- Closes the drum that houses an exoskeleton's electronics, and carries drivers above and controller board below.
- Drum: mouth 212 mm, with a recess in its rim 223 mm across and 6 mm deep. The lid rests there loose.
- Four boxed drivers, 96 × 56 mm and 0.2 kg each, on top. Each has two M3 holes 89 mm apart, 14 mm off its long centre line, and terminals along the opposite long side.
- Board: 156 × 130 mm, on four M3 standoffs 50 mm long, at (±73, ±60) from the lid's centre.
- Six 7.2 mm cords enter from outside through M16 × 1.5 glands, 19 mm across flats.
- Four 7.2 mm and four 4 mm cables, and a 3.5 mm USB lead, pass between board and top side.
- Dry laboratory floor. Two a year.

Four drivers on a 222 mm disc are the tight fit. Side by side in a block of 192 × 112 mm their corners reach 111 mm from the centre, the disc's very edge, and no hole is left for cables. Set as a pinwheel they reach 108 mm and leave the middle free for a 36 mm cable hole.

The disc is ABS sheet, 6 mm thick, routed and drilled. A laser would melt the edges of ABS this thick, and the fumes contain hydrogen cyanide. It lies flush in the rim with 0.5 mm of play all round, and holds four turns of the M16 × 1.5 thread, so the glands need no nuts.

The glands sit between the drivers and the edge. The outermost threads end 103 mm from the centre, inside the drum's 106 mm mouth radius.

The drivers cover the board's four screws. Those holes are countersunk so that the drivers lie flat. The drivers' own holes are plain 3.4 mm.

CAD program (build123d, mm):

```python
"""Drum lid. Its top is z = 0."""

from build123d import *

CLEAR = {3: 3.4, 4: 4.5, 5: 5.5, 6: 6.6, 8: 9}
SUNK_HEAD = {3: 6.72, 4: 8.96, 5: 11.2, 6: 13.44, 8: 17.92}
LID_D, LID_T, LID_HOLE = 222, 6, 36  # cut to lie in the drum's rim
GLAND_M = 16
GLANDS = {"left hip": (-20, 90), "left knee": (27, 91), "right hip": (91, -27), "right knee": (90, 20), "feed": (-91, 27), "stop": (-90, -20)}
DRIVER_AT = (28, 49)  # four in a pinwheel round the lid's hole
DRIVER_HOLES = [(-44.5, -14), (44.5, -14)]
BOARD_HOLES = [(i * 73, k * 60) for i in (-1, 1) for k in (-1, 1)]
DRIVER_PLACES = [Rot(0, 0, 90 * k) * Pos(*DRIVER_AT) for k in range(4)]
LID_HOLES = [tuple((at * Pos(*hole)).position)[:2] for at in DRIVER_PLACES for hole in DRIVER_HOLES]

with BuildPart() as lid:
    with BuildSketch():
        Circle(LID_D / 2)
        Circle(LID_HOLE / 2, mode=Mode.SUBTRACT)
        with Locations(*LID_HOLES):
            Circle(CLEAR[3] / 2, mode=Mode.SUBTRACT)
        with Locations(*GLANDS.values()):
            Circle(GLAND_M / 2, mode=Mode.SUBTRACT)  # M16 x 1.5
    extrude(amount=-LID_T)
    with Locations(*BOARD_HOLES):
        CounterSinkHole(CLEAR[3] / 2, SUNK_HEAD[3] / 2, counter_sink_angle=90)

result = lid.part
```
